Right half of a toy dog's hollow body, meeting the left half on the dog's middle plane. 200,000 a year.

Places are (mm behind the neck's centre, height above floor). It shares or carries:
- Neck swivel: journals 6.6 and 4.6 mm, 12.4 and 23.2 mm down an axis through (0, 29) whose top leans 15° forward; 21 mm neck ball on top. Between the journals, collars 8.4 and 6.4 mm across take the pull and push on the head, and 19.5 mm down an arm runs 16 mm to the rear, square to the axis, tapering from 4.5 to 2 mm
- Button cradle: journals 4.6 and 3 mm at (27.4, 33.9) and (40.9, 33.9); ahead of them a leg, 4 mm across the dog, hangs 21 mm behind the neck's centre
- Button skirt: 15.4 mm ball about (18.4, 33.9)
- Tail: 3 mm stubs 3.4 mm either side of (46.6, 29.1), square to a tail rising at 45°
- Two 2 mm axles at (-3, 9) and (35.5, 9), with 18 mm wheels whose hubs start 9.45 mm from the middle
- Leg hubs: 4.6 mm journals at (0.5, 24) and (35.5, 24); legs start 15.4 mm out; a screw with a 6.5 mm washer head holds each hub from inside the body
- A 1.2 N spring's eye at (27.4, 4.2)
- Left half: pins 1.4 mm across and 1.8 mm long at (16, 4.2), (42, 38.6) and through the spring's eye; holes for 2 mm screws at (-4.9, 14.2), (27.6, 27.3) and (44.3, 19.8)

Limit the neck to 20° and the cradle to 15.4° each way. Head, tail or leg may be pulled with 67 N, and the head twisted with 0.34 N m.

Swivel, cradle and tail all have their axes in the middle plane. Splitting the body there turns their bearings into open half bores, with 0.2 mm of play, that the mould forms without slides. Axles and leg hubs run crosswise, so their bores lie along the draw.

ABS, injection moulded, suits a thin body with this much inside it. The skin is 1.3 mm with 2.5° of draft.

- The two swivel saddles are 2 mm thick, and a 1.2 mm web props them against a pull on the head.
- Each axle runs in a boss 3.2 mm long. The wheel wells are 19.2 mm across at the floor, 0.6 mm clear of the tyre all round.
- Each hip pad leaves 2.2 mm of wall for the leg's journal.
- Ribs stop the swivel's arm and the cradle's leg at their limits.
- Three wells take 2 mm screws, with 1.5 mm under each head. Two holes locate the halves.
- The spring's post stops 0.6 mm short of the seam, which leaves a slot for the eye round a pin from the left half.

The part in CadQuery (millimetres):

```python
"""Right torso."""

import math
import cadquery as cq

WALL = 1.5
SKIN = 1.3
RIB = 1.2
PLAY, FIT = 0.25, 0.2  # the play of running pieces, and of the journals that carry head, button, tail and legs
DRAFT, SKIN_DRAFT = 0.7, 2.5
SCREW_CLEAR, SCREW_WELL = 2.3, 4.4
SLIP = 0.2
DOWEL_D, DOWEL_L, DOWEL_BOSS = 1.4, 1.8, 3.6  # moulded locating pins
TORSO_SCREWS = ((-4.9, 14.2), (27.6, 27.3), (44.3, 19.8))  # driven from the right side before wheels and legs cover them
TORSO_DOWELS = ((16, 4.2), (42, 38.6))
TYRE_D = 18
HIPS = ((0.5, 24), (35.5, 24))
AXLES = ((-3, TYRE_D / 2), (35.5, TYRE_D / 2))  # the front one stands ahead of its shoulders, to carry the head
AXLE_D = 2
WELL_FLOOR, WELL_D = 9.2, 19.2
HIP_ROOT = 7
HIP_INSIDE = 13.1
HIP_PAD = 15.3
PAD_D = 11
HUB_JOURNAL = 4.6
HIP_WASHER = 6.5
NECK_Z, BALL_D, BALL_GAP = 29, 21, 0.7  # the plays of the swivel, and of the pivots on which the ball nods, take up 0.4 of the gap
LEAN = 15
TURN = 20
SHANK, SWIVEL_FOOT, SWIVEL_COLLAR = (6.6, 4), 4.6, 0.9  # the shank's depth is the upper journal's diameter
SWIVEL_SADDLES, SADDLE_T, SWIVEL_ARM_AT = (12.4, 23.2), 2, 19.5  # down the swivel from the ball's centre
SWIVEL_ARM = 16
TURN_STOP = (11, 5.7)  # the rib that the arm meets: along the arm, and out from the middle
SKIRT_R = 7.7
SKIRT_GAP = 0.4
BUTTON_REACH = 19
CRADLE_LEG = 4
ROLL_STOP = 11
CRADLE_SADDLES, CRADLE_JOURNALS = (9, 22.5), (4.6, 3)  # so far behind the pivot, and their diameters
SPRING_POST_Z = 4.2
TAIL_AT = (46.6, 29.1)
TAIL_RISE = 45
TAIL_HOLE = 3.2
STUB_D = 3
STUB_AT = 3.4
STUB_SADDLE = 1.8


def toward(angle, length=1.0):
    return cq.Vector(length * math.cos(math.radians(angle)), length * math.sin(math.radians(angle)))


NECK_AT = cq.Vector(0, NECK_Z)
BUTTON_AT = NECK_AT + toward(LEAN, BUTTON_REACH)
SPRING_POST = cq.Vector(BUTTON_AT.x + CRADLE_SADDLES[0], SPRING_POST_Z)


def mass(at, size, full=2.0, blend=3.0):
    """A rounded mass of these half sizes (full: 2 an ellipsoid, 6 nearly a box). Below its middle it runs straight to the parting, so it draws along z."""
    (x0, y0, z0), (a, b, c) = at, size

    def gap(x, y, z):
        p, q, r = abs(x - x0) / a, abs(y - y0) / b, max(z - z0, 0) / c
        k = (p ** full + q ** full + r ** full) ** (1 / full) + 1e-9
        return (k - 1) / (math.hypot((p / k) ** (full - 1) / a, (q / k) ** (full - 1) / b, (r / k) ** (full - 1) / c) + 1e-9)
    return gap, blend


def relief(strokes, x, y):
    """The height of fur strokes and creases (x0, y0, x1, y1, half width, height); each is fullest a little past its middle."""
    high = 0
    for x0, y0, x1, y1, width, height in strokes:
        dx, dy = x1 - x0, y1 - y0
        t = ((x - x0) * dx + (y - y0) * dy) / (dx * dx + dy * dy)
        if 0 < t < 1:
            off = math.hypot(x - x0 - t * dx, y - y0 - t * dy) / width
            high += height * math.sin(math.pi * t ** 1.4) * max(1 - off * off, 0) ** 2
    return high


def sections(masses, spine, count, wall=0.0, fur=()):
    """Sections over the blended masses, fanned out along a spine (start, bend, end) that lies inside them. They run a little past the parting."""
    def outside(x, y, z):
        d = 99
        for gap, blend in masses:
            g = gap(x, y, z)
            d = min(d, g) - max(blend - abs(d - g), 0) ** 2 / (4 * blend)
        return d + wall + z * math.radians(SKIN_DRAFT)

    def point(u, v):
        fan = complex(u * math.sqrt(1 - 0.42 * v * v), v * math.sqrt(1 - 0.42 * u * u))
        t, tilt = (1 + fan.real) / 2, math.radians(102) * abs(fan)
        foot = a * (1 - t) ** 2 + 2 * b * t * (1 - t) + c * t * t
        way = fan / abs(fan) * (c - a) / abs(c - a) * math.sin(tilt)
        spot = lambda s: (foot.real + s * way.real, foot.imag + s * way.imag, s * math.cos(tilt))
        far, high = 0, outside(*spot(0))
        while high < 0:
            near, low, far = far, high, far + max(-high, 1)
            high = outside(*spot(far))
        for _ in range(9):
            s = near - low * (far - near) / (high - low)
            if abs(d := outside(*spot(s))) < 0.003:
                break
            near, low, far, high = (s, d, far, high) if d < 0 else (near, low, s, d)
        return spot(s)

    (a, b, c), (n, m) = (complex(*p) for p in spine), count
    rows = [[point(2 * i / (n - 1) - 1, 2 * j / (m - 1) - 1) for j in range(m)] for i in range(n)]
    for ease in (0.25, 0.25, -0.25, -0.25):
        rows = [[r[0], *([q + ease * (p - 2 * q + s) for p, q, s in zip(*three)] for three in zip(r, r[1:], r[2:])), r[-1]] for r in zip(*rows)]
    return [[cq.Vector(x, y, z + relief(fur, x, y)) for x, y, z in row] for row in rows]


def body(masses, spine, count, **more):
    """The solid under a loft through those sections, standing on z = 0. With wall: the room inside it."""
    wires = [cq.Wire.assembleEdges([cq.Edge.makeSpline(row, parameters=[float(i) for i in range(len(row))])])
             for row in sections(masses, spine, count, **more)]
    skin = cq.Solid.makeLoft(wires).Faces()[0]
    block = cq.Solid.makeBox(200, 200, 60, cq.Vector(-100, -100, 0))
    return min(block.split(skin).Solids(), key=lambda s: len(s.Faces()))


def post(at, d, start, end, draft=DRAFT):
    """A round boss or core pin along z: d across at start, growing with the draft toward end."""
    length = abs(end - start)
    plane = cq.Plane(cq.Vector(at) + cq.Vector(0, 0, start), toward(50), cq.Vector(0, 0, end - start))
    return cq.Solid.makeCone(d / 2, d / 2 + length * math.tan(math.radians(draft)), length).moved(cq.Location(plane))


def rod(start, end, d):
    return cq.Solid.makeCylinder(d / 2, (end - start).Length, start, end - start)


def rib(at, turn, size, start, end, draft=DRAFT):
    """A straight rib or core blade along z: size at start, growing with the draft toward end."""
    grow = 2 * (end - start) * math.tan(math.radians(draft))
    return (
        cq.Workplane(cq.Plane(cq.Vector(at) + cq.Vector(0, 0, start), toward(turn), cq.Vector(0, 0, 1)))
        .rect(size[0], size[1])
        .workplane(offset=end - start)
        .rect(size[0] + grow, size[1] + grow)
        .loft(ruled=True)
        .val()
    )


def ball(at, r, seam):
    return cq.Solid.makeSphere(r, cq.Vector(0, 0, 0), cq.Vector(0, 0, 1), -90, 90, 360).moved(
        cq.Location(cq.Plane(at, seam, cq.Vector(0, 0, 1))))


TORSO = [mass((25, 23, 0), (24, 16.2, 14.4), 2.6), mass((20, 11.75, 0), (24, 10.15, 14.6), 6),  # barrel, belly
         mass((1, 12.5, 0), (10, 9.8, 13.5), 2.7, 2), mass((12.2, 25.8, 0), (11.7, 13.9, 13.6), 2.5),  # chest, withers
         mass((39, 27, 0), (13.5, 14.8, 14), 2.3, 2), mass((1.5, 22.5, 0), (5.6, 6.2, 14.6), 3, 1.5)]  # rump, shoulder
TORSO_SPINE = ((1, 15), (20, 24), (40, 25))
TORSO_FUR = [(11.5, 24, 11, 13, 1.2, 0.25), (14, 25, 14.5, 15, 1.2, 0.3), (17, 25, 17, 16, 1.2, 0.25), (13, 15, 11.5, 3, 1.3, 0.4),
             (16.5, 16, 15, 3, 1.3, 0.4), (20, 17, 18.5, 3, 1.3, 0.4), (23, 18, 21.5, 4, 1.2, 0.3)]


def torso_openings():
    """Where neck, button and tail come out."""
    tail_way = cq.Plane(cq.Vector(TAIL_AT), cq.Vector(0, 0, 1), toward(TAIL_RISE))
    return [ball(NECK_AT, BALL_D / 2 + BALL_GAP, toward(130)),
            ball(BUTTON_AT, SKIRT_R + SKIRT_GAP, cq.Vector(0, -1, 0)),
            cq.Workplane(tail_way).workplane(offset=TAIL_HOLE).ellipse(6, 4.7).extrude(6).val()]


def journals():
    """Start, end and diameter of the bores that the torso's halves close round swivel, cradle and tail rocker."""
    down, stub = toward(LEAN - 90), toward(TAIL_RISE + 90, STUB_AT + STUB_SADDLE / 2 + 0.3)
    return [*((NECK_AT + down * (at - 1.6), NECK_AT + down * (at + 1.6), d + FIT) for at, d in zip(SWIVEL_SADDLES, (SHANK[0], SWIVEL_FOOT))),
            *((BUTTON_AT + cq.Vector(at - 1, 0), BUTTON_AT + cq.Vector(at + 1, 0), d + FIT) for at, d in zip(CRADLE_SADDLES, CRADLE_JOURNALS)),
            (cq.Vector(TAIL_AT) - stub, cq.Vector(TAIL_AT) + stub, STUB_D + FIT)]


def torso_half():
    outer = body(TORSO, TORSO_SPINE, (84, 48), fur=TORSO_FUR)
    inner = body(TORSO, TORSO_SPINE, (44, 30), wall=SKIN)
    on_swivel = lambda down, back=0: NECK_AT + toward(LEAN - 90, down) + toward(LEAN, back)
    upper, lower = SWIVEL_SADDLES
    roll_stop = ROLL_STOP * math.tan(math.radians(ROLL)) + CRADLE_LEG / 2 / toward(ROLL).x + 0.03

    fittings = [post(at, 4.4, 6, WELL_FLOOR) for at in AXLES]
    fittings += [rib(on_swivel(upper, -0.7), LEAN, (14.4, SADDLE_T), -1, 16, 0.55), rib(on_swivel(lower), LEAN, (9.4, SADDLE_T), -1, 16, 0.55)]
    fittings.append(rib(on_swivel((upper + lower) / 2), LEAN - 90, (lower - upper, RIB), SHANK[0] / 2 + SWIVEL_COLLAR + 0.4, 16, 0.55))  # this web props both saddles against a pull on the head
    fittings += [rib(BUTTON_AT + cq.Vector(at, 8.5 - high / 2), 90, (high, WALL), -1, 16, 0.55) for at, high in zip(CRADLE_SADDLES, (15, 13))]
    fittings += [rib(cq.Vector(TAIL_AT) + toward(TAIL_RISE + 90, s * STUB_AT) + toward(TAIL_RISE), TAIL_RISE, (8.6, STUB_SADDLE), -1, 16, 0.55) for s in (-1, 1)]
    boss = SCREW_WELL + 2.2
    fittings += [post(at, boss, -1, 16) for at in TORSO_SCREWS]
    fittings.append(rib(cq.Vector(TORSO_SCREWS[0]) - cq.Vector(2.5, 0), 0, (5, 0.7 * boss), -1, 16, 0.55))
    fittings += [post(at, DOWEL_BOSS, -1, 16) for at in TORSO_DOWELS]
    fittings.append(post(SPRING_POST, DOWEL_BOSS, 0.6, 16))  # the spring hooks on a dowel between the two posts
    fittings.append(rib(BUTTON_AT + cq.Vector(2.6, WALL / 2 - ROLL_STOP), 0, (4, WALL), roll_stop, 16, 0.55))
    fittings.append(rib(on_swivel(SWIVEL_ARM_AT, TURN_STOP[0]), LEAN - 90, (5, 1.8), TURN_STOP[1], 16, 0.55))

    wells = [post(at, WELL_D + 2 * RIB - 1, WELL_FLOOR - RIB - 0.1, 16, 18) for at in AXLES]
    room = inner.cut(*wells).clean().cut(*fittings).clean()

    pads = [post(at, PAD_D, HIP_PAD, HIP_ROOT, 1.5) for at in HIPS]
    cuts = [*torso_openings(), *(rod(*journal) for journal in journals())]
    cuts += [post(at, WELL_D, WELL_FLOOR, 17, 1.5) for at in AXLES] + [post(at, AXLE_D + PLAY, 5, WELL_FLOOR + 1, 0.01) for at in AXLES]
    cuts += [post(at, HIP_WASHER + 0.7, HIP_INSIDE, HIP_ROOT - 0.5) for at in HIPS] + [post(at, HUB_JOURNAL + FIT, HIP_INSIDE - 1, 17, 0.01) for at in HIPS]
    cuts += [post(at, SCREW_WELL, WALL, 17) for at in TORSO_SCREWS] + [post(at, SCREW_CLEAR, -1, 2, 0.01) for at in TORSO_SCREWS]
    cuts += [post(at, DOWEL_D + SLIP, DOWEL_L + 0.5, -1) for at in (*TORSO_DOWELS, SPRING_POST)]
    return outer.fuse(*pads).clean().cut(room).clean().cut(*cuts).clean()


# the swivel's knob with the head turned: its height in the side view, and how far it swings out
NECK_KNOB = NECK_AT + toward(LEAN - 90, SWIVEL_ARM_AT) + toward(LEAN, SWIVEL_ARM * math.cos(math.radians(TURN)))
ROLL = math.degrees(math.atan2(SWIVEL_ARM * math.sin(math.radians(TURN)), BUTTON_AT.y - NECK_KNOB.y))

result = cq.Workplane(obj=torso_half()).mirror("XY")
```
